We need a lid for the centre of a four-rotor drone, 3,000 a year, as light as it can be. It ties together the tops of four arm roots and carries a flight controller, held by straps up to 20 mm wide, and a mast.

Take the lid's centre as datum, x forward. The arm roots are centred 70 mm out on the diagonals, each with four M2.5 threads, 32 mm apart along the arm and 20 across. The mast's foot sits at x 56 and takes four M2.5 screws on a 28 mm circle: front, back, left and right. Two cable looms with plugs up to 14 mm wide must come up from below on the right side.

Each arm pushes inward on the lid with about 45 N. The mast may be knocked sideways with 10 N, 167 mm above the lid. Propeller discs begin 98 mm from the centre on the diagonals; keep out of their wash.

The arms load this sheet in its own plane, where 45 N is little even for 1 mm. The mast is the harder case: 10 N × 167 mm = 1.67 N m of bending. A strip as wide as the 28 mm screw circle would see 1,670 / (28 × 1²/6) = 358 MPa. 7075-T6 carries that with its 503 MPa yield, and 6061-T6 does not, so the sheet can stay at 1 mm in the harder alloy.

It is laser-cut and anodised, 147 mm square. The corners are cut back to 90.5 mm from the centre, which keeps them out of the wash.

Three 35 mm windows, left, right and rear, save weight, and the right one passes the looms with their plugs. Four slots of 21 × 2.5 mm on 60 × 42 mm take the controller's straps. Screw holes are 2.9 mm for M2.5. Further holes take accessories.

The part in CadQuery (millimetres):

```python
"""Upper plate."""

import cadquery as cq

ARM_ANGLES = (-45, 45, 135, 225)  # front right, front left, rear left, rear right
M25_CLEAR = 2.9
M3_CLEAR = 3.2
PLATE_W = 147
UPPER_T = 1
CORNER_REACH, CORNER_R = 90.5, 3
WINDOW_D, WINDOW_AT, CENTRE_HOLE_D = 35, 41, 13
SIGHT_D, SIGHT_AT, INDEX_AT = 16, 68.5, 52
STRAP_SLOT, STRAP_PITCH = (21, 2.5), (60, 42)
PAYLOAD_HOLES = [(62 * x, 28 * y) for x in (1, -1) for y in (1, -1)]  # four of the accessory holes
ACCESSORY_HOLES = [(0, 70), (0, -70), *PAYLOAD_HOLES]
CLAMP_AT = 70
CLAMP_PITCH = (32, 20)
MAST_X = 56
FOOT_CIRCLE = 28
CLAMPS = [cq.Location((0, 0, 0), (0, 0, 1), a) * cq.Location((CLAMP_AT, 0, 0)) for a in ARM_ANGLES]
CLAMP_SCREWS = [(x * CLAMP_PITCH[0] / 2, y * CLAMP_PITCH[1] / 2) for x in (-1, 1) for y in (1, -1)]
CORNER_SCREWS = [(clamp * cq.Location((x, y, 0))).toTuple()[0][:2] for clamp in CLAMPS for x, y in CLAMP_SCREWS]
FOOT_SCREWS = [(x * FOOT_CIRCLE / 2, y * FOOT_CIRCLE / 2) for x, y in ((1, 0), (0, 1), (-1, 0), (0, -1))]
MAST_SCREWS = [(MAST_X + x, y) for x, y in FOOT_SCREWS]


def plate_blank():
    corners = (
        cq.Workplane("XY")
        .rect(2 * CORNER_REACH, 2 * CORNER_REACH)
        .extrude(UPPER_T)
        .rotate((0, 0, 0), (0, 0, 1), 45)
    )
    return (
        cq.Workplane("XY")
        .rect(PLATE_W, PLATE_W)
        .extrude(UPPER_T)
        .intersect(corners)
        .edges("|Z")
        .fillet(CORNER_R)
    )


plate = (
    plate_blank()
    .faces(">Z")
    .workplane(origin=(0, 0, 0))
    .polarArray(WINDOW_AT, 90, 180, 3)
    .hole(WINDOW_D)
    .polarArray(SIGHT_AT, 45, 360, 4)
    .hole(SIGHT_D)
    .pushPoints([(0, 0)])
    .hole(CENTRE_HOLE_D)
    .rarray(*STRAP_PITCH, 2, 2)
    .slot2D(*STRAP_SLOT)
    .cutThruAll()
    .pushPoints([*CORNER_SCREWS, *MAST_SCREWS, *ACCESSORY_HOLES])
    .hole(M25_CLEAR)
    .polarArray(INDEX_AT, 45, 360, 4)
    .hole(M3_CLEAR)
)

result = plate
```
